Two rods keep a palletizing robot's load level. At the elbow, a two-armed lever passes the force from one rod to the other.

Datum: the elbow's axis and the outer face of the lower arm's ear; distances outward, angles upward from straight ahead, in mm.
- Front rod's pin: 550 away at 31.5°; rod's eye from −34 to 18
- Rear rod's pin: 310 away at 150°; eye from 78 to 130
- Each pin is 35 across and clamps a lug from 23 to 73
- Pivot: two bearings 60 × 95 × 23, back to back, from 35 to 58 and 66 to 89; a seal of 100 outside diameter from 24 to 34; a cap with a 95 spigot, six M8 on a 130 circle, seated at 94
- Estimated peak pull: 38 kN in the rear rod, 14 kN in the front
- 150 a year, indoors

The two levers lie in one plane, so a flat bell crank will do, but the rods pull beside it. The rear rod's line is 56 mm from the plate's middle, and 38 kN there makes 2.1 kN m of bending and twist.

I give the body 44 mm of thickness and hollow it from both sides to a 14 mm web. The rear lever's hollow is a small triangle with 25 and 40 mm corners, leaving wide rims where the rod twists it. The longer front lever has a lighter load and a larger hollow. I estimate a peak of 156 MPa against a yield of 250, still to be tested.

Ductile iron, sand-cast and parted in the middle plane, forms both hollows without a core. In the hub an 8 mm shoulder separates the bearings, so each outer ring has its stop. Hub and lugs are bored in two clampings; three 8 mm holes hold the plate for this.

CAD program (CadQuery, mm):

```python
"""Elbow plate. x runs forward and z up from the elbow's axis; y runs outward from the robot's middle plane, which lies 190 mm inside the ear's outer face."""

import math
import cadquery as cq

NEAR, FAR = -1, 1
SIDES = (NEAR, FAR)


def polar(radius, angle):
    return radius * math.cos(math.radians(angle)), radius * math.sin(math.radians(angle))


class Hub(tuple):
    """A circle (u, v, radius) that an outline wraps. The other rows of an outline are corners: (u, v, radius)."""


FRONT_LEVER = polar(550, 31.5)
REAR_LEVER = polar(310, 150)
DRAFT, STOCK, LEAD_IN, THROUGH = 1.3, 3, 1, 0.8
EDGE_BREAK = 0.5  # at the mouths of holes that stay open
CLAMP_HOLE = 8  # screws through these hold the casting while it is machined
ELBOW_SEAL_D, ELBOW_SEAL_WIDTH = 100, 10
WRIST_OUTSIDE, WRIST_WIDTH, WRIST_SEAL_D = 95, 23, 85
WRIST_CAP_D, WRIST_CAP_FLANGE, WRIST_CAP_SPIGOT = 152, 9, 5
WRIST_SCREW, WRIST_SCREW_LENGTH, WRIST_SCREWS, WRIST_CIRCLE = 8, 25, 6, 130
PITCH, TAP_DRILL = 1.25, 6.8  # of the cap's screws
ROD_BORE = 35
LUG = 50
PIN_HEAD_D = 84
PLATE_Y = 213  # near face of the elbow plate's hub and lugs
PLATE_BEARINGS_Y = 225
PLATE_SHOULDER = 8
ROD_WEB = 7
ROD_EYE_R = 48
PLATE_OUTLINE = [Hub((0, 0, 80)), Hub((*FRONT_LEVER, ROD_EYE_R)), (-30, 172, 300), Hub((*REAR_LEVER, ROD_EYE_R))]
PLATE_RECESSES = [[(112, 16, 10), (428, 232, 8), (400, 292, 8), (20, 164, 10), (20, 104, 10)],
                  [(-98, 30, 40), (12, 146, 25), (-250, 146, 25)]]  # wide rims and round corners in the rear lever, which its overhung rod twists
SLOPE = math.tan(math.radians(DRAFT))


def wrap(row):
    return row[2] if isinstance(row, Hub) else 0


def normal(a, b):
    """The outward direction of an outline's straight from row a to row b, in radians."""
    du, dv = b[0] - a[0], b[1] - a[1]
    return math.atan2(dv, du) - math.acos((wrap(a) - wrap(b)) / math.hypot(du, dv))


def outline(rows, level, inset):
    """A wire of straight lines and arcs, anticlockwise through corners and round hubs, drawn in by inset."""
    lines = []
    for a, b in zip(rows, [*rows[1:], rows[0]]):
        outward = normal(a, b)
        lines.append((outward, a[0] * math.cos(outward) + a[1] * math.sin(outward) + wrap(a) - inset))
    arcs = []
    for row, (a, reach_a), (b, reach_b) in zip(rows, [lines[-1], *lines], lines):
        if isinstance(row, Hub):
            turn, r, u, v = (b - a) % math.tau, row[2] - inset, row[0], row[1]
        else:
            turn = (b - a + math.pi) % math.tau - math.pi
            r = max(row[2] - inset, 2) if turn > 0 else -max(row[2] + inset, 2)
            u = ((reach_a - r) * math.sin(b) - (reach_b - r) * math.sin(a)) / math.sin(turn)
            v = ((reach_b - r) * math.cos(a) - (reach_a - r) * math.cos(b)) / math.sin(turn)
        arcs.append([(u + r * math.cos(a + k * turn), v + r * math.sin(a + k * turn)) for k in (0, 0.5, 1)])
    sketch = cq.Workplane("XZ", origin=(0, level, 0)).moveTo(*arcs[-1][2])
    for start, middle, end in arcs:
        sketch = sketch.lineTo(*start).threePointArc(middle, end)
    return sketch.close().val()


def loft(wires):
    return cq.Workplane(obj=cq.Solid.makeLoft(wires, True))


def slab(rows, low, high, bevel, parting):
    """A cast body from low to high: widest at the parting, drafted away from it, its free edges bevelled."""
    levels = [(low, bevel), (low + bevel, 0), (parting, 0), (high - bevel, 0), (high, bevel)]
    return loft([outline(rows, level, abs(level - parting) * SLOPE + edge) for level, edge in levels])


def recess(rows, mouth, floor, bevel=3.0):
    """A cast pocket that narrows from its mouth to its floor."""
    way = math.copysign(1, mouth - floor)
    levels = [(mouth + way, 0), (floor + way * bevel, 0), (floor, bevel)]
    return loft([outline(rows, level, (mouth - level) * way * 2 * SLOPE + edge) for level, edge in levels])


def spun(points, at, way=FAR):
    """A solid of revolution through (diameter, height) points; its height runs from at along y, outward or inward."""
    return (
        cq.Workplane("XY", origin=at)
        .polyline([(d / 2, way * height) for d, height in points])
        .close()
        .revolve(360, (0, 0), (0, 1))
    )


def boss(at, way, rim, length):
    """The drafted boss under a seat, with its machining stock."""
    return spun([(0, STOCK), (rim, STOCK), (rim + 2 * SLOPE * (length + STOCK), -length), (0, -length)], at, way)


def seat_cutter(at, way, face, rim, bores):
    """Cuts a machined face with its bores as (diameter, depth).
    rim: the diameter of the boss under it, whose edge is chamfered."""
    high = 4 * STOCK
    points, level = [(0, high), (face, high), (face, 0)], 0
    points += [(rim + 1, 0), (rim + 1, -LEAD_IN - 0.5), (rim - 2 * LEAD_IN, 0)]
    for k, (d, depth) in enumerate(bores):
        points += [(d, level), (d, -depth)] if k else [(d + 2 * LEAD_IN, level), (d, level - LEAD_IN), (d, -depth)]
        level = -depth
    return spun([*points, (0, level)], at, way)


def tapped(at, screw, length):
    """A tapped hole; threads are plain at their major diameter."""
    depth = length + math.ceil(3 * PITCH)
    return spun([(0, 1), (screw, 1), (screw, -length), (TAP_DRILL, -length), (TAP_DRILL, -depth), (0, -depth - 0.3 * TAP_DRILL)], at)


def clamp_hole(at, wall):
    """A hole through a wall around at, countersunk from both faces."""
    half, sink = wall / 2, CLAMP_HOLE + 2 * EDGE_BREAK
    return spun([(0, half + 1), (sink, half + 1), (sink, half), (CLAMP_HOLE, half - EDGE_BREAK),
                 (CLAMP_HOLE, EDGE_BREAK - half), (sink, -half), (sink, -half - 1), (0, -half - 1)], at)


def lug_seats(u, v, near_face):
    """Both faces of a lug for a rod's pin."""
    face, rim = PIN_HEAD_D + 8, PIN_HEAD_D + 2
    return [((u, near_face, v), NEAR, face, rim, 8, []),
            ((u, near_face + LUG, v), FAR, face, rim, 8, [(ROD_BORE, LUG + THROUGH)])]


PLATE_MIDDLE = PLATE_Y + LUG / 2
PLATE_SHOULDER_Y = PLATE_BEARINGS_Y + WRIST_WIDTH  # both cups stop on a shoulder in the middle of the hub
PLATE_HUB_Y = PLATE_SHOULDER_Y + PLATE_SHOULDER + WRIST_WIDTH + WRIST_CAP_SPIGOT
# place, way, face, rim, length of the boss, bores
PLATE_HUB_SEAT = ((0, PLATE_HUB_Y, 0), FAR, WRIST_CAP_D + 8, WRIST_CAP_D + 2, 32,
                  [(WRIST_OUTSIDE, WRIST_CAP_SPIGOT + WRIST_WIDTH), (WRIST_SEAL_D, PLATE_HUB_Y - PLATE_SHOULDER_Y + 1)])
PLATE_SEAL_SEAT = ((0, PLATE_Y, 0), NEAR, 136, 128, 8,
                   [(ELBOW_SEAL_D, ELBOW_SEAL_WIDTH + 1), (WRIST_OUTSIDE, PLATE_SHOULDER_Y - PLATE_Y)])
PLATE_LUG_SEATS = [*lug_seats(*FRONT_LEVER, PLATE_Y), *lug_seats(*REAR_LEVER, PLATE_Y)]
PLATE_SEATS = [PLATE_HUB_SEAT, PLATE_SEAL_SEAT, *PLATE_LUG_SEATS]
PLATE_CLAMPS = [(-150, 115), (60, 120), (370, 240)]

# casting
plate = slab(PLATE_OUTLINE, PLATE_Y + 3, PLATE_Y + LUG - 3, 3, PLATE_MIDDLE)
for at, way, face, rim, length, bores in PLATE_SEATS:
    plate = plate.union(boss(at, way, rim, length))
for side in SIDES:
    for rows in PLATE_RECESSES:
        plate = plate.cut(recess(rows, PLATE_MIDDLE + side * (LUG / 2 - 3), PLATE_MIDDLE + side * ROD_WEB))

# machining
for at, way, face, rim, length, bores in PLATE_SEATS:
    plate = plate.cut(seat_cutter(at, way, face, rim, bores))
for k in range(WRIST_SCREWS):
    u, v = polar(WRIST_CIRCLE / 2, k * 360 / WRIST_SCREWS)
    plate = plate.cut(tapped((u, PLATE_HUB_Y, v), WRIST_SCREW, WRIST_SCREW_LENGTH - WRIST_CAP_FLANGE + 3))
for u, v in PLATE_CLAMPS:
    plate = plate.cut(clamp_hole((u, PLATE_MIDDLE, v), 2 * ROD_WEB))

result = plate
```
